This die cuts every other one of a rotor lamination's 16 slots in one stroke, from oiled 0.5 mm silicon steel strip of 400 MPa shear strength, at 300 strokes/min and a million strokes between sharpenings, at least eight of 0.1 mm. The slots start at radius 11.4 mm, leave teeth 2.7 to 3 mm wide and open 2.8 mm at the 51 mm rim, which is blanked later; in mm from the die's centre, x toward the entry, the first lies at 11.25°, Ø5 pilots enter at (±26.5,±22.3), and slugs drop through passages 8 wide from radius 10.5 to 27.5. Ten a year are pushed up into a 62 × 63 window, R0.8, in a 25 thick plate, with its (−31,−31.5) corner cut off by 5 and a 21 × 67 recess, 5.01 deep, centred underneath on x = 6; the die must neither lift nor fit a second window with its recess at x = −6.

Eight slots with about 36 mm of edge each take 8 × 36 × 0.5 × 400 = 58 kN a stroke. For a million strokes on silicon steel I choose tungsten carbide, wire-cut from a sintered blank and diamond-ground. The wire runs straight through, so the wider part of each opening under the land is spark-eroded from below with a shaped electrode.

With every other slot cut here, the walls between openings are 7.3 mm at the cutting edge and 6.5 mm below it. The openings run out to radius 26.3 mm, 0.8 mm past the rim, so that the later blanking cut opens each slot cleanly. Their straight land is 3 mm deep, and ten sharpenings leave 2 mm. Under it they widen by 0.4 mm a side to free the slugs, and still lie inside the passages below.

The block is 61.99 × 62.99 mm, 0.01 mm under its window, and pushes in by hand. Two heels 20 mm long catch under the plate and hold it down. They sit 6 mm off centre, which keeps the die from seating in the second window, and the cut corner stops it from going in turned round. The pilot holes are 5.1 mm, so the pilots enter freely.

CAD program (CadQuery, mm):

```python
"""First slot die."""

import cadquery as cq


def pairs(xs, y):
    """Places on both sides of the strip."""
    return [(x, side * y) for x in xs for side in (-1, 1)]


PITCH = 53
PILOT_D = 5
PILOT_Y = 22.3
PILOT_ROOM = PILOT_D + 0.1  # the holes that the pilots enter
STATION_PILOTS = pairs((-PITCH / 2, PITCH / 2), PILOT_Y)
SLOTS = 16  # half of them at each slot station
SLOT_SIDE = [(11.4, 0.9, 0.9), (23.7, 3.2, 0.7), (24.1, 1.4, 0.5), (26.3, 1.4, 0.5)]  # radius, half width, corner
SLOT = [(r, -w, c) for r, w, c in SLOT_SIDE] + SLOT_SIDE[::-1]
DIE_T = 25
NECK_W, NECK_DEPTH = 1.5, 0.25  # run-out at shoulders and heels
WIRE_R = 0.2  # corner that the wire leaves
DIE_R = 0.8  # corners of the dies and their windows
SLOT_DIE = (62, 63)
SLOT_DIE_CORNER = 5
DIE_PLAY = 0.01
HEEL_W = 1.5
HEEL_H = 5
SLOT_HEEL_X = 6  # off centre, so that a slot die seats only in its own window
LAND, RELIEF = 3, 0.4  # straight cutting land, and the step behind it


def slot_outline():
    wire = cq.Wire.makePolygon([cq.Vector(x, y, 0) for x, y, _ in SLOT], close=True)
    for x, y, r in SLOT:
        place = cq.Vector(x, y, 0)
        corner = min(wire.Vertices(), key=lambda v: (v.Center() - place).Length)
        wire = wire.fillet2D(r, [corner])
    return wire


def slot_angles():
    step = 360 / SLOTS
    return [(2 * n + 0.5) * step for n in range(SLOTS // 2)]


def die_blank():
    """A carbide block that pushes into its window from below, up to its heels."""
    length, width = SLOT_DIE
    x, y, c = length / 2, width / 2, SLOT_DIE_CORNER
    blank = (
        cq.Workplane("XY")
        .polyline([(-x, c - y), (c - x, -y), (x, -y), (x, y), (-x, y)])
        .close()
        .offset2D(-DIE_PLAY / 2)
        .extrude(DIE_T)
        .edges("|Z")
        .fillet(DIE_R - DIE_PLAY / 2)
    )

    # The heels are a third of the die's length
    heels = (
        cq.Workplane("XY")
        .box(length // 3, width + 2 * HEEL_W, HEEL_H, centered=(True, True, False))
        .edges("|Z")
        .fillet(WIRE_R)
        .translate((SLOT_HEEL_X, 0, 0))
    )
    blank = blank.union(heels)

    # The run-outs over the heels
    neck = (
        cq.Workplane("XY")
        .box(2 * PITCH, 2 * (HEEL_W + NECK_DEPTH), NECK_W)
        .edges("|X")
        .fillet(WIRE_R)
    )
    for side in (-1, 1):
        blank = blank.cut(neck.translate((0, side * (y + HEEL_W), HEEL_H + NECK_W / 2)))
    return blank


pilots = cq.Workplane("XY").pushPoints(STATION_PILOTS).circle(PILOT_ROOM / 2).extrude(DIE_T)
die = die_blank().cut(pilots)

outline = slot_outline()
slot = cq.Workplane("XY").add(outline).toPending().extrude(DIE_T)
relief = cq.Workplane("XY").add(outline).toPending().offset2D(RELIEF).extrude(DIE_T - LAND)
for angle in slot_angles():
    for cutter in (slot, relief):
        die = die.cut(cutter.rotate((0, 0, 0), (0, 0, 1), angle))

result = die
```
